- Bright dish behind the clear cover of a toy car's left headlamp; it also holds the lamp, a 5 mm LED.
- All positions are seen along the lamp's axis: u outward and back, v up, in mm. The axis points 47° outward from straight ahead and 25° up.
- Bonnet wall: curved, 2.6 mm thick. The window's corners lie at -40/-56, -18/-42, 3/-8, 49/34, 80/63, 56/56, -5/26 and -37/-14, and are cut off.
- Clear cover: two posts, 5.2 mm thick with 2.4 mm holes, come through the window at -32/-41 and 35/35. They end 9.5 mm under the bonnet's outer skin; the cover itself lies 0.1 mm off that skin.
- It goes in from inside the bonnet and has to hold the cover on.
- No load but the fixings'; dry.
- 20,000 a year.

The part has to shine and to clamp. ABS takes chrome plating well, so it is moulded in ABS and plated.

The dish is a 1.8 mm shell that follows the inside of the bonnet, 0.1 mm off it. Its outline is about 2.6 mm larger than the window's, so the edge overlaps the bonnet's inner face all round. Two cups of 5.6 mm bore take the cover's posts. A screw through each 2 mm floor draws the cover inward and this dish outward, with the bonnet between them. For that the floors lie 10 mm under the outer skin, 0.5 mm behind the posts' ends. Cover and dish are each 0.1 mm off the bonnet, so with the posts standing on the floors the lamp would stay on but be 0.2 mm loose. Drawn tight, it still has 0.3 mm between post and floor, and the 9.5 mm screws reach 7 mm into the posts.

One LED has to light a long, narrow lamp. It sits in a cone at -14/-7, near the middle of the wider front part, and 10 mm behind the dish. The cone opens by 28° a side and throws the light forward. A 5.1 mm hole in its floor locates the LED, which is glued in.

Cone and cups lie along the lamp's axis, the way the mould opens.

The model, in build123d:

```python
"""Left reflector.

Drawn where it stands in the toy: X to the toy's left from its middle, Y back from the drive axle, Z up from the ground.
The brief's u and v are the X and Y of lamp_plane(), measured from LAMP_AT.
"""

import math
from functools import cache
from build123d import *

LEFT = (1, 0, 0)
LAMP_SEAT = 5.1  # for a 5 mm LED, glued in by its body
SMALL = (2.9, 9.5, 5.5, 2.4, 2.3, 3.2, 2)
BONNET_WALL = 2.6
FLANK = {
    760: [(0, -556), (55, -539), (115, -507), (164, -478), (203, -433), (224, -386), (233, -335), (235, -260), (234, -160)],
    805: [(0, -549), (55, -531), (114, -499), (161, -473), (198, -430), (221, -383), (232, -333), (234, -260), (233, -160)],
    848: [(0, -540), (55, -521), (111, -488), (152, -461), (185, -421), (212, -377), (228, -328), (233, -258), (232, -160)],
    890: [(0, -522), (54, -498), (104, -458), (143, -416), (178, -378), (205, -340), (222, -296), (229, -240), (231, -160)],
    938: [(0, -486), (52, -456), (95, -412), (131, -367), (165, -327), (193, -292), (211, -258), (222, -215), (227, -160)],
    995: [(0, -430), (48, -396), (83, -350), (112, -308), (138, -272), (160, -244), (177, -218), (190, -190), (199, -160)],
}
LAMP_AT, LAMP_WAY = (175, -425, 850), (0.66, -0.62, 0.42)
LAMP = [(162, -474, 792), (182, -452, 812), (186, -428, 843), (200, -378, 878), (207, -326, 908), (184, -358, 897), (157, -418, 874), (156, -462, 842)]
LAMP_JOINTS = [(169, -463, 815), (183, -385, 879)]
LAMP_BULB = (171, -440, 846)


def flipped(corners):
    return [(-c[0], *c[1:]) for c in corners]


def rod(at, way, d, start, end, draft=0.0):
    """A round pin along way from start to end, d across at its start and growing with the draft."""
    way = Vector(way).normalized()
    plane = Plane(origin=Vector(at) + way * start, z_dir=way * math.copysign(1, end - start))
    if not draft:
        return Solid.make_cylinder(d / 2, abs(end - start), plane)
    return Solid.make_cone(d / 2, d / 2 + abs(end - start) * math.tan(math.radians(draft)), abs(end - start), plane)


def within(solids, body):
    return [s for solid in solids for s in (solid & body).solids()]


def inset(outline, by):
    """An anticlockwise outline with each side moved inward; by is one distance, or one for each side."""
    by = by if isinstance(by, list) else [by] * len(outline)
    sides = [(Vector(q) - Vector(p)).normalized() for p, q in zip(outline, outline[1:] + outline[:1])]
    out = []
    for k, p in enumerate(outline):
        a, b = sides[k - 1], sides[k]
        turn = a.X * b.Y - a.Y * b.X
        shift = (b * by[k - 1] - a * by[k]) / turn if abs(turn) > 0.05 or by[k] == by[k - 1] and abs(turn) > 1e-6 else Vector(-b.Y, b.X) * by[k]
        out.append((p[0] + shift.X, p[1] + shift.Y))
    return out


@cache
def flank(wall):
    """All that lies within the bonnet's sides and nose, or so deep under them."""
    rows, sections = [[Vector(x, y, z) for x, y in half] for z, half in FLANK.items()], []
    for k, row in enumerate(rows):
        half = []
        for i, p in enumerate(row):
            along = row[min(i + 1, len(row) - 1)] - row[i - 1] if i else Vector(LEFT)
            normal = along.cross(rows[min(k + 1, len(rows) - 1)][i] - rows[max(k - 1, 0)][i]).normalized()
            out = Vector(normal.X, normal.Y, 0)
            half.append(tuple(p - out * (wall / out.length**2)))
        points = flipped(half[:0:-1]) + half
        curve = Edge.make_spline(points, parameters=list(range(len(points))))
        sections.append(Wire([curve, Edge.make_line(points[-1], points[0])]))
    return Solid.make_loft(sections)


def lamp_plane(side=1):
    return Plane(origin=flipped([LAMP_AT])[0] if side < 0 else LAMP_AT, z_dir=(side * LAMP_WAY[0], *LAMP_WAY[1:]))


def lamp_prism(by):
    """The headlamp's outline, made smaller by so much, drawn through the bonnet's corner."""
    plane = lamp_plane()
    outline = inset([tuple(plane.to_local_coords(Vector(p)))[:2] for p in LAMP], by)
    return Solid.extrude(Face(Wire.make_polygon([plane.from_local_coords((u, v, -48)) for u, v in outline])), plane.z_dir * 75)


def lamp_point(near, depth):
    """Where the lamp's axis through near meets the flank at that depth."""
    way = lamp_plane().z_dir
    return tuple(max((p for p, _ in flank(depth).find_intersection_points(Axis(near, way))), key=way.dot))


REFLECTOR_DEPTH = (BONNET_WALL + 0.1, BONNET_WALL + 1.9)


def lamp_joints():
    """The cups' floors, 0.5 mm behind the ends of the cover's posts, so that the screws clamp the bonnet."""
    return [lamp_point(near, REFLECTOR_DEPTH[1] + 5.5) for near in LAMP_JOINTS]


def lamp_bulb():
    return lamp_point(LAMP_BULB, REFLECTOR_DEPTH[1] + 10)


@cache
def reflector():
    way, bulb = lamp_plane().z_dir, lamp_bulb()
    with BuildPart() as dish:
        add(lamp_prism(1) & flank(REFLECTOR_DEPTH[0]))
        add(flank(REFLECTOR_DEPTH[1]), mode=Mode.SUBTRACT)
        add(within([rod(bulb, way, 11, 0, 18, 28)] + [rod(at, way, 9, -SMALL[6], 10, 2) for at in lamp_joints()], flank(sum(REFLECTOR_DEPTH) / 2)))
        add([rod(bulb, way, 8.6, 2, 19, 28), rod(bulb, way, LAMP_SEAT, -1, 3)] + [rod(at, way, 5.6, 0, 12, 2) + rod(at, way, SMALL[5], -3, 1) for at in lamp_joints()], mode=Mode.SUBTRACT)
    return dish.part


result = reflector()
```
